Lever-side end housing of a 690 V, 100 A rotary knife switch; 50,000 a year. Datum: shaft axis and first pole's centre plane; X back, Y up, Z away from the lever.

- Rotor: 30 mm journal; blades sweep 35 mm radius.
- Live contacts, 3.04 thick, centred on Z 0: one above, 62 wide from Y 14 to 28.5, then 40, narrowing to 20 at Y 41.5; two below, 20 wide at X ±21, necked to 13 from Y -27.5 to -32.5. All end at Y ±64.
- M5 studs at Y ±26, sheathed by the next housing's spigots, 9.6 across, reaching Z -10.
- Arc chutes front and rear, 25 wide, 42 high.
- Steel bracket, 65 wide, at Z -22.6.
- Under the bracket: a cam sweeping 38.5 mm; two rockers, 7.7 thick, with 8.7 bores round the studs; two springs, 7.6 across, one at X 26 from Y 24 to -32, the other opposite.

Live contacts and arcs on one side and earthed steel on the other ask for a moulding that insulates and stands heat, so I choose BMC, compression-moulded along the shaft with 0.6 degrees of draft.

The block is 72 × 71 mm. The pole's half chamber opens to the seam, and so do the 25.2 × 42.8 windows for the chutes, so the tool needs no slides. The contact pockets are 2.94 deep for a 3.04 strip: tightening the studs clamps the copper. Ribs stand in the necks of the lower contacts and take the torque of the terminal bolts.

On the lever side an 8 mm pocket holds cam, rockers and springs, with a 2 mm floor between it and the chamber. Round each stud an 8.4 mm boss rises through the pocket. It is the rocker's pivot and also carries the stud's clamping load to the bracket. A 3.2 mm lip locates the bracket on three sides and is open to the rear, where its foot leaves.

The part in CadQuery (millimetres):

```python
"""Drive section."""

from math import copysign, hypot, radians, tan
import cadquery as cq

PITCH = 40.5
AXIS_Z = 64  # from the shaft to the tip of each terminal
DRAFT = 0.6
TAPER = tan(radians(DRAFT))
FIT, SEAT, RUN = 0.1, 0.15, 0.3  # play of a close fit, of a seat in a moulding, and of what moves or is cut from sheet
PAST = 4  # by which a cut runs out beyond the piece
DEPTH, HEIGHT, FRONT_R, REAR_R = 72, 71, 4, 8
END, LIP, LIP_WALL, LIP_TO = 63.1, 3.2, 2.7, 28
ROOM_W, ROOM_H = 64, 59
WINDOW_W, WINDOW_H, REBATE_W = 25.2, 42.8, 32.4
END_POCKET, DETENT_H = 6.2, 8  # depths of the hollows under the far and the drive bracket
END_PARTING = END - END_POCKET - FIT
STUD_AT = 26
STUD_BORE, BOSS_D, SPIGOT_D, SPIGOT_L = 5.3, 14, 9.6, 11.5  # insulating tubes round the studs
ROOM_R = 2
FLOOR, TROUGH = 22.6, ((13.5, 29.5), (19.5, 24.5), 28.5)  # the raised floor seats the lower contacts; the blades swing in its troughs
CONTACT_T = 3.04
TERMINAL_W = 20
ROW = 21
SEAM = CONTACT_T / 2
PINCH = 0.1  # the pockets are so much shallower than the strip, so the studs clamp the contacts between the sections
FLARE_FROM, FLARE_W = 41.5, 40
NECK_W, NECK = 13, (27.5, 32.5)  # ribs of the floor lie in both notches and take the lug's torque
ARCH, ARCH_W, ARCH_SPAN = 16.4, 14, 20  # clears the rotor
HORN_LOW, HORN_TOP, HORN_ROOT = 14.2, 28.5, (23, 19.5)
DRUM_D = 30
CAM_ROOM = 20
PIVOT_D = 8.4
EYE_D = 12.4
PAD_AT = (26, 1)
PAD_R = 3
SPRING_D = 7.6
SPRING_SEAT = -32


def both_sides(half):
    """The corners (x, y, radius) of an outline, from those of its +X half."""
    return half + [(-x, y, r) for x, y, r in reversed(half)]


def both_ends(half):
    """The corners of an outline, from those of its +Y half, listed towards -X."""
    return [(x, -y, r) for x, y, r in reversed(half)] + half


def outline(corners, grow, z):
    """The wire round the counterclockwise corners at height z, moved outwards by grow."""
    bends = []
    for i, (x, y, r) in enumerate(corners):
        at = cq.Vector(x, y)
        u = (at - cq.Vector(*corners[i - 1][:2])).normalized()
        v = (cq.Vector(*corners[(i + 1) % len(corners)][:2]) - at).normalized()
        cross = u.cross(v).z
        turn = cross / (1 + u.dot(v))  # tangent of half the angle, negative in a hollow corner
        at = at + (u - v) * (grow / cross)
        radius = r + copysign(grow, grow * turn) if r else 0
        start = at - u * (radius * abs(turn))
        middle = at + (v - u).normalized() * (radius * (hypot(1, turn) - 1))
        end = at + v * (radius * abs(turn))
        bends.append((radius, *((p.x, p.y) for p in (start, middle, end))))
    path = cq.Workplane("XY", origin=(0, 0, z)).moveTo(*bends[0][3])
    for radius, start, middle, end in bends[1:] + bends[:1]:
        path = path.lineTo(*start)
        if radius:
            path = path.threePointArc(middle, end)
    return path.close().val()


def drafted(corners, z0, z1, grow=0):
    """The outline extended from z0 to z1, narrowing by the draft."""
    wires = [outline(corners, grow, z0), outline(corners, grow - abs(z1 - z0) * TAPER, z1)]
    return cq.Workplane(obj=cq.Solid.makeLoft(wires, True))


def drafted_rounds(radius, points, z0, z1, way=-1):
    """Round pieces from z0 to z1, narrowing by the draft, or widening where way is 1."""
    length = abs(z1 - z0)
    cone = cq.Solid.makeCone(radius, radius + way * length * TAPER, length, cq.Vector(0, 0, z0), cq.Vector(0, 0, z1 - z0))
    return cq.Workplane("XY").pushPoints(points).eachpoint(lambda loc: cone.moved(loc))


STUDS = [(0, STUD_AT), (0, -STUD_AT)]
TIP = (TERMINAL_W / 2, AXIS_Z, 1.5)
HORN = [(*HORN_ROOT, 2), (ROW + TERMINAL_W / 2, HORN_LOW, 1.5)]
COMMON_CORNERS = both_sides([(ARCH_W / 2, ARCH, 2), (ARCH_SPAN / 2, HORN_LOW, 2), *HORN, (ROW + TERMINAL_W / 2, HORN_TOP, 3),
                             (FLARE_W / 2, HORN_TOP, 2), (TERMINAL_W / 2, FLARE_FROM, 2), TIP])
LOWER_CORNERS = [(-TERMINAL_W / 2, HORN_LOW, 2), *((x - ROW, y, r) for x, y, r in HORN),
                 *both_sides([(TERMINAL_W / 2, NECK[0], 0.5), (NECK_W / 2, NECK[0], 0.6), (NECK_W / 2, NECK[1], 0.6), (TERMINAL_W / 2, NECK[1], 0.5), TIP])]


def room():
    (mouth_in, mouth_out), (bottom_in, bottom_out), bottom = TROUGH
    return both_sides([(mouth_in, -FLOOR, ROOM_R), (bottom_in, -bottom, ROOM_R), (bottom_out, -bottom, ROOM_R), (mouth_out, -FLOOR, ROOM_R),
                       (ROOM_W / 2, -FLOOR, 0.5), (ROOM_W / 2, ROOM_H / 2, ROOM_R)])


def half_chamber(pole, way):
    """What a section gives to the pole beside it: half the chamber, its two windows and their rebates."""
    cheek = pole + way * WINDOW_W / 2
    window = both_sides([((DEPTH + PAST) / 2, -WINDOW_H / 2, 0), ((DEPTH + PAST) / 2, WINDOW_H / 2, 0)])
    chamber = (
        drafted(room(), pole + SEAM, cheek)
        .union(drafted(window, pole + SEAM, cheek))
        .cut(drafted_rounds(BOSS_D / 2, STUDS, pole + SEAM, cheek, 1))
    )
    rebate = both_ends([(DEPTH - ROOM_W / 2, WINDOW_H / 2 - RUN, 0), (ROOM_W / 2, WINDOW_H / 2 - RUN, 0)])
    rebates = drafted(rebate, cheek, pole + way * REBATE_W / 2).mirror("YZ", union=True)
    return [chamber, rebates]


def contact_seats(pole):
    """Pockets for the three fixed contacts, and sockets for the spigots of the next section."""
    lower = [(-x - ROW, -y, r) for x, y, r in LOWER_CORNERS]
    return [
        drafted(COMMON_CORNERS, pole + SEAM, pole - SEAM, SEAT),
        drafted(lower, pole + SEAM, pole - SEAM, SEAT).mirror("YZ", union=True),
        drafted_rounds(SPIGOT_D / 2 + SEAT, STUDS, pole + SEAM, pole + SEAM - SPIGOT_L - RUN),
    ]


def section_block(z0, parting, z1):
    """A section before its chambers are cut, and its bores; both are drafted from the parting."""
    shell = both_ends([(DEPTH / 2, HEIGHT / 2, REAR_R), (-DEPTH / 2, HEIGHT / 2, FRONT_R)])
    holes = []
    for end in (z0 - SPIGOT_L, z1):
        holes.append(drafted_rounds(STUD_BORE / 2, STUDS, parting, end, 1))
        holes.append(drafted_rounds(DRUM_D / 2 + FIT, [(0, 0)], parting, end, 1))
    return drafted(shell, parting, z0).union(drafted(shell, parting, z1)), holes


def bracket_seat(face, way):
    """What is cut from the end of the stack to leave a lip on three sides of the bracket."""
    y, r = HEIGHT / 2 - LIP_WALL, FRONT_R - LIP_WALL
    seat = both_ends([(LIP_WALL + DEPTH / 2, y, r), (LIP_WALL - DEPTH / 2, y, r)])
    opening = both_ends([(LIP_TO + DEPTH / 2, (HEIGHT + PAST) / 2, 0), (LIP_TO, (HEIGHT + PAST) / 2, 0)])
    return drafted(seat, face + way * LIP, face).union(drafted(opening, face + way * LIP, face))


def detent_pocket():
    """Room for the cam, and twice for a rocker and its spring; the rocker's boss carries the stud's clamping load."""
    wall, top = PAD_AT[0] - SPRING_D / 2 - SEAT, STUD_AT + PAD_AT[1] + PAD_R + 2 * RUN
    seat = SPRING_SEAT - TAPER * DETENT_H / 2
    corners = [(-CAM_ROOM + RUN, 0, 0), (wall, STUD_AT / 2, 1), (wall, seat, 0.5), (wall + SPRING_D + 2 * SEAT, seat, 0.5), (wall + SPRING_D + 2 * SEAT, top, 3),
               (-CAM_ROOM - RUN, top, 8), (-CAM_ROOM - RUN, STUD_AT / 2, 4)]
    z0, z1 = PITCH - END, PITCH - END + DETENT_H
    rocker_room = drafted(corners, z0, z1)
    return (
        rocker_room
        .union(drafted_rounds(CAM_ROOM, [(0, 0)], z0, z1))
        .union(rocker_room.rotate((0, 0, 0), (0, 0, 1), 180))
        .union(drafted_rounds(EYE_D / 2 + RUN + FIT, STUDS, z0, z1))
        .cut(drafted_rounds(PIVOT_D / 2, STUDS, z0, z1, 1))
    )


face = PITCH - END
section, bores = section_block(face - LIP, PITCH - END_PARTING, SEAM - PINCH)
for tool in half_chamber(0, -1) + contact_seats(0) + [bracket_seat(face, -1), detent_pocket()] + bores:
    section = section.cut(tool)

result = section
```
